One gear design should fill two places in the spur train of a valve actuator, which makes 4,000 a year. All the gears have module 1, a 20° pressure angle and faces 10 mm wide.

In the first place it links an 18-tooth motor pinion, 21.5 mm away, to a 52-tooth gear 38.5 mm away. In the second it links that 52-tooth gear, again at 38.5 mm, to a 64-tooth gear at 44.5 mm.

Each place has a fixed steel axle of 8 mm diameter. Along it there are 10.6 mm between a shim and a boss of the cover. The gear runs in grease at about 970 rpm, in both directions, for up to ten strokes of 132 s a day.

The motor puts 94 N on the teeth, and twice that when stalled. The worst load comes from the emergency hand key: 100 N on it gives 490 N at the teeth.

With 25 teeth the gear fits all its centre distances: (18 + 25) / 2 = 21.5 mm, (52 + 25) / 2 = 38.5 mm and (64 + 25) / 2 = 44.5 mm. So one part serves both places.

An idler's teeth are loaded on both flanks in every turn, and bend to and fro. At 490 N, with a form factor of 0.34, the root sees 490 / (10 × 1 × 0.34) = 144 MPa. 42CrMo4 carries that easily, and nitriding gives it hard flanks. The blank is turned from bar and then hobbed.

The axle stands still, so the gear needs a bearing of its own. Its 12 mm bore takes a pressed-in sintered bronze bush, 8 × 12 × 10 mm. Between that bore and the 22.5 mm root circle, 5.2 mm of steel remains.

The width of 10 mm matches the mating gears and leaves 0.6 mm of end play. Each tooth is 0.08 mm thinner than nominal, for backlash.

The model, in CadQuery:

```python
"""Idler gear."""

from math import acos, cos, degrees, pi, radians, sin, tan
import cadquery as cq

SPUR_M = 1
SPUR_W = 10
SPUR_LASH = 0.08
IDLER_Z = 25
BUSH = (8, 12, 10)


def polar(r, angle):
    return r * cos(radians(angle)), r * sin(radians(angle))


def toothed(module, teeth, backlash):
    """Outline of a 20 degree involute gear, a tooth on +X."""
    pitch, step = module * teeth / 2, 360 / teeth
    base, root, tip = pitch * cos(radians(20)), pitch - 1.25 * module, pitch + module

    def involute(r):
        return tan(acos(base / r)) - acos(base / r)

    def flank(r, side, turn=0):
        return polar(r, turn + side * degrees((pi * module / 2 - backlash) / (2 * pitch) + involute(pitch) - involute(max(r, base))))

    radii = [base + (tip - base) * share for share in (0, 0.15, 0.5, 1)]
    outline = cq.Workplane("XY").moveTo(*flank(root, -1))
    for k in range(teeth):
        turn = k * step
        outline = (
            outline.lineTo(*flank(base, -1, turn))
            .spline([flank(r, -1, turn) for r in radii[1:]], includeCurrent=True)
            .threePointArc(polar(tip, turn), flank(tip, 1, turn))
            .spline([flank(r, 1, turn) for r in radii[-2::-1]], includeCurrent=True)
            .lineTo(*flank(root, 1, turn))
            .threePointArc(polar(root, turn + step / 2), flank(root, -1, turn + step))
        )
    return outline.close()


teeth = IDLER_Z
bore = BUSH[1]

result = (
    toothed(SPUR_M, teeth, SPUR_LASH)
    .extrude(SPUR_W)
    .faces(">Z")
    .workplane(origin=(0, 0, 0))
    .hole(bore)
)
```
